This shaft carries a servo motor's rotor and is its output, with 72 N m at peak, up to 5,000 rpm, and 2,000 N across it 30 mm in front of the mounting face. Measured back from that face, it takes a 40 mm lip seal at 5 to 12 mm, a fixed 40 x 80 x 18 bearing at 22 to 40 with a 1.75 mm circlip in front, rotor sheets of 42 mm bore with a 6 x 2.5 mm inward tab at 90 to 240 between discs with 5 mm hubs, a 30 x 62 x 16 bearing at 414 to 430, and at 444 an encoder's 1:10 taper, 9.25 mm across, drawn in by an M5 screw. In front stands a 32 k6 x 60 end with a 10 x 8 x 45 key and an M10 centre thread; 1,500 a year.

C45 can be hardened at the seal and ground at the seats, and the stress is low. The weakest section in bending is the 37.5 mm circlip groove: 2,000 N x 52 mm gives 20 MPa before the notch is counted. Torsion in the 32 mm end is about 11 MPa at peak, keyway aside.

The steps follow from assembly. The seal track is 39.96 mm, so the front bearing slips over it and grips only on its 40.01 mm journal. A 47 mm collar stops that bearing on one side and the front disc on the other. Discs and sheets come from the rear, over a 36 mm waist, onto a 42.05 mm seat; a groove 6.1 mm wide takes the sheets' tabs. The waist's end is the rear bearing's shoulder.

At the front, a flat 38 mm shoulder locates the customer's hub, and the cone behind it leads the seal on.

The part in OpenSCAD (millimetres):

```openscad
// Shaft.

$fn = 96;

LEAD_IN = 0.8;
BODY_X = 430;
SEAL_D = 39.96;
FRONT_BEARING = [40, 80, 18];  // 6208
FRONT_BEARING_X = 22;
RETAINER_X = FRONT_BEARING_X + FRONT_BEARING[2];
CLIP_GROOVE_D = 37.5;
CLIP_GROOVE_W = 1.85;
REAR_BEARING = [30, 62, 16];  // 6206
SHEET_T = 0.5;
SHEET_COUNT = 300;
// where the rotor sheets begin, and their length together
STACK_X = 90;
STACK_L = SHEET_T * SHEET_COUNT;
STACK_END_X = STACK_X + STACK_L;
CORE_BORE = 42;
CORE_GRIP = 0.05;
TAB_W = 6;
TAB_H = 2.5;
TAB_PLAY = 0.1;
DISC_HUB_T = 5;
END_D = 32;
END_L = 60;
CENTRE_THREAD = 10;
CENTRE_THREAD_L = 22;
CENTRE_D = 12.5;
CENTRE_EDGE = 1;
// keyway P9
KEY_X = -30;
KEY_L = 45;
KEY_W = 10;
KEY_H = 8;
KEYWAY_DEPTH = 5;
KEY_GRIP = 0.03;
// the hub's flat shoulder and the seal's lead-in behind it; k5 and k6
SHOULDER_D = 38;
SEAL_LEAD_L = 3.5;
JOURNAL_GRIP = 0.01;
COLLAR_D = 47;
WAIST_D = 36;
WAIST_CONE = 8;
STUB_D = 24;
CORE_FROM_X = STACK_X - DISC_HUB_T;
CORE_TO_X = STACK_END_X + DISC_HUB_T + 2;
TAB_GROOVE_FLOOR = CORE_BORE / 2 - TAB_H - 3 * TAB_PLAY;
TAB_GROOVE_TO = CORE_TO_X + WAIST_CONE;
REAR_BEARING_X = BODY_X - REAR_BEARING[2];
TAIL_X = BODY_X + 14;
TAPER_D = 9.25;
TAPER_SLOPE = 1 / 10;
TAPER_RELIEF_L = 14;
ENCODER_SCREW = 5;
ENCODER_THREAD_L = 27;

// The section of a round piece through [diameter, z] points.
module half_section(points) {
    polygon([for (p = points) [p[0] / 2, p[1]]]);
}

// A round-ended groove along the shaft, between the centres of its ends.
module groove(from, to, width, floor_y, height) {
    hull()
        for (z = [from, to])
            translate([0, floor_y, z])
                rotate([-90, 0, 0])
                    cylinder(d = width, h = height);
}

// [diameter, x] from the drive end to the encoder's end.
function shaft_outline() =
    let (
        end = END_D + JOURNAL_GRIP,
        front = FRONT_BEARING[0] + JOURNAL_GRIP,
        rear = REAR_BEARING[0] + JOURNAL_GRIP,
        core = CORE_BORE + CORE_GRIP,
        lead = 2 * LEAD_IN,
        clip_x = FRONT_BEARING_X - CLIP_GROOVE_W
    )
    [
        [end - lead, -END_L],
        [end, LEAD_IN - END_L],
        [end, 0],
        [SHOULDER_D, 0],
        [SEAL_D, SEAL_LEAD_L],
        [SEAL_D, clip_x],
        [CLIP_GROOVE_D, clip_x],
        [CLIP_GROOVE_D, FRONT_BEARING_X],
        [front, FRONT_BEARING_X],
        [front, RETAINER_X],
        [COLLAR_D, RETAINER_X],
        [COLLAR_D, CORE_FROM_X],
        [core, CORE_FROM_X],
        [core, CORE_TO_X],
        [WAIST_D, CORE_TO_X + WAIST_CONE],
        [WAIST_D, REAR_BEARING_X],
        [rear, REAR_BEARING_X],
        [rear, BODY_X],
        [rear - lead, BODY_X + LEAD_IN],
        [STUB_D, BODY_X + LEAD_IN],
        [STUB_D, TAIL_X - LEAD_IN],
        [STUB_D - lead, TAIL_X]
    ];

// The encoder's taper, from its 60 degree centre to its floor.
function shaft_taper() =
    let (mouth = TAPER_D - CENTRE_EDGE * TAPER_SLOPE)
    [
        [mouth + 2 * CENTRE_EDGE * tan(30), TAIL_X],
        [mouth, TAIL_X - CENTRE_EDGE],
        [TAPER_D - TAPER_RELIEF_L * TAPER_SLOPE, TAIL_X - TAPER_RELIEF_L]
    ];

relief_x = TAIL_X - TAPER_RELIEF_L;
thread_x = TAIL_X - ENCODER_THREAD_L;
tail = concat(shaft_taper(), [
    [ENCODER_SCREW, relief_x],
    [ENCODER_SCREW, thread_x],
    [0, thread_x]
]);
nose = [
    [0, CENTRE_THREAD_L - END_L],
    [CENTRE_THREAD, CENTRE_THREAD_L - END_L],
    [CENTRE_THREAD, (CENTRE_D - CENTRE_THREAD) / 2 / tan(30) - END_L],
    [CENTRE_D, -END_L]
];

module shaft() {
    key_w = KEY_W - KEY_GRIP;
    key_reach = (KEY_L - key_w) / 2;

    difference() {
        rotate_extrude()
            half_section(concat(nose, shaft_outline(), tail));
        groove(KEY_X - key_reach, KEY_X + key_reach, key_w, END_D / 2 - KEYWAY_DEPTH, KEY_H);
        groove(STACK_X, TAB_GROOVE_TO, TAB_W + TAB_PLAY, TAB_GROOVE_FLOOR, 2 * TAB_H);
    }
}

shaft();
```
